Along the back of a therapy glove's thumb runs a flexible plastic rail that bends the thumb. You are designing the cloth strip between rail and thumb.

Datum: the rail's last holder, near the thumb's tip. At rest the rail's underside curves back from there through 120° at a radius of 35.5 mm, and runs straight for 11.5 mm toward the tip. It is 21 mm wide, with sewing flanges from 6.5 to 10.5 mm off its middle. Under the strip, a stretch pocket for the thumb turns its allowances in, from 2.25 to 9.25 mm off the middle; its toe lies 17 mm beyond the datum. At the root, where the curve ends, the strip meets a plastic pad 2 mm thick, over which the rail runs on. A cloth tongue 20.5 mm wide laps under the strip there by 18° of the curve. The thumb pulls with 1.5 N, and the strip flexes at every stroke, against skin and sweat. 30,000 a year.

The strip must bend with the rail, cushion the thumb and hold three things in one seam. A 2 mm foam laminate does this. It is die-cut flat and takes its curve from the rail when sewn.

Flat, it is about 89 mm long: 72 mm round the curve, measured at mid-thickness, and 17 mm to the pocket's toe. It is one piece, since a joint would make a ridge on the thumb. It is 22.5 mm wide, so its edge stands 0.75 mm past the rail on each side and keeps the plastic off the neighbouring skin.

The seams run 8.5 mm off the middle. That is the centre of the rail's flange and still catches the pocket's allowance. The needle holes are 3 mm apart, and a short row across the toe closes the pocket's end. The edges are overlocked against fraying, and the tip's corners are rounded to R4.

The model, in build123d:

```python
"""Thumb back."""

from math import degrees, hypot, radians
from build123d import *

CURL_R = 35.5  # underside of the rail, at rest
CURL = 24  # degrees from station to station at rest; the same all along a digit, and in one plane
RAIL_W = 21
PAD_W = 13
NEOPRENE = 2
NEEDLE_D = 1
SEAM_PITCH = 3
OVERLOCK_DIP = 0.15
FINGER_W = 22.5
FINGER_TIP = 17
TIP_CORNER = 4
SEAM_Y = (PAD_W + RAIL_W) / 4  # the needle goes through the middle of the rail's flange, the back, and the pocket's allowance
GROUPS = {"thumb": 6, "index": 7, "middle": 7, "ring": 7, "little": 5}
UNDER_RAIL = Pos(0, 0, -NEOPRENE)


def curled(k):
    """The frame k curled groups further along a digit: x toward the tip, z away from the finger."""
    return Pos(0, 0, -CURL_R) * Rot(0, CURL * k, 0) * Pos(0, 0, CURL_R)


def point(place, x=0, y=0, z=0):
    return (place * Pos(x, y, z)).position


def way(place, x=0, y=0, z=0):
    return point(place, x, y, z) - place.position


def outline(corners):
    """A face through corners (x, y) or (x, y, radius), anticlockwise."""
    with BuildSketch(mode=Mode.PRIVATE) as sketch:
        Polygon(*[c[:2] for c in corners], align=None)
        for x, y, radius in (c for c in corners if len(c) == 3):
            fillet(sketch.vertices().sort_by_distance((x, y, 0))[0], radius)
    return sketch.sketch.face()


def fold_edge(a, b):
    """The frame on a panel's edge from a to b: x points off the panel, y along the edge."""
    along = (Vector(*b[:2]) - Vector(*a[:2])).normalized()
    return Plane((*a[:2], 0), x_dir=(along.Y, -along.X, 0), z_dir=(0, 0, 1)).location


def fold_turn(angle, radius, thickness):
    """The height of a fold's axis, and the move from its start to its end. A positive angle folds up."""
    height = thickness + radius if angle > 0 else -radius
    return height, Pos(0, 0, height) * Rot(0, -angle, 0) * Pos(0, 0, -height)


def cloth(pattern, thickness, place=Location()):
    """Folded cloth. A pattern is (corners, folds); folds maps an edge's first corner to (angle, inside radius, next pattern or None)."""
    with BuildPart(mode=Mode.PRIVATE) as part:
        panels = [(pattern, place)]
        for (corners, folds), at in panels:
            extrude(Plane(at) * outline(corners), thickness, dir=way(at, z=1))
            for k, (angle, radius, beyond) in folds.items():
                a, b = corners[k], corners[(k + 1) % len(corners)]
                edge, width = at * fold_edge(a, b), hypot(b[0] - a[0], b[1] - a[1])
                height, turn = fold_turn(angle, radius, thickness)
                section = Plane(edge * Plane.YZ.location) * outline([(0, 0), (width, 0), (width, thickness), (0, thickness)])
                revolve(section, Axis(point(edge, z=height), way(edge, y=-1 if angle > 0 else 1)), abs(angle))
                if beyond:
                    panels.append((beyond, edge * turn))
    return part.part


def seam(a, b):
    """The needle holes of a seam from a to b."""
    count = round(hypot(b[0] - a[0], b[1] - a[1]) / SEAM_PITCH)
    return [tuple(p + (q - p) * (k + 0.5) / count for p, q in zip(a, b)) for k in range(count)]


def stitched(pattern, needles):
    """Cloth of a (pattern, thickness, place), with a needle hole under each of these frames on its top."""
    with BuildPart() as part:
        add(cloth(*pattern))
        with Locations(*needles):
            Cylinder(NEEDLE_D / 2, 2 * pattern[1] + 0.4, mode=Mode.SUBTRACT)
    return part.part


def back_pattern(groups):
    """The one strip of cloth under a rail, in the frame of its last station: the straight tip, and the curl back to the first clip."""
    end = [(0, -FINGER_W / 2), (FINGER_TIP, -FINGER_W / 2, TIP_CORNER), (FINGER_TIP, FINGER_W / 2, TIP_CORNER), (0, FINGER_W / 2)]
    return (end, {3: (-CURL * (groups - 1), CURL_R - NEOPRENE, None)}), NEOPRENE, UNDER_RAIL


def along_back(s):
    """The frame on top of that cloth, so far along it."""
    return curled(degrees(min(s, 0) / (CURL_R - NEOPRENE / 2)) / CURL) * Pos(max(s, 0), 0)


def back_seams(groups, y=SEAM_Y):
    """The stitches along both sides of it."""
    rear = -radians(CURL * (groups - 1)) * (CURL_R - NEOPRENE / 2)
    return [hole for side in (-1, 1) for hole in seam((rear + 1, side * y), (FINGER_TIP - TIP_CORNER, side * y))]


def back_needles(groups):
    """Its needle holes: along both sides, and across the pocket's toe."""
    toe = FINGER_TIP - (FINGER_W / 2 - SEAM_Y)
    return back_seams(groups) + seam((toe, 1 - SEAM_Y), (toe, SEAM_Y - 1))


groups = GROUPS["thumb"]

loops = back_seams(groups, (FINGER_W + NEEDLE_D) / 2 - OVERLOCK_DIP)

result = stitched(back_pattern(groups), [along_back(s) * Pos(0, y) for s, y in back_needles(groups) + loops])
```
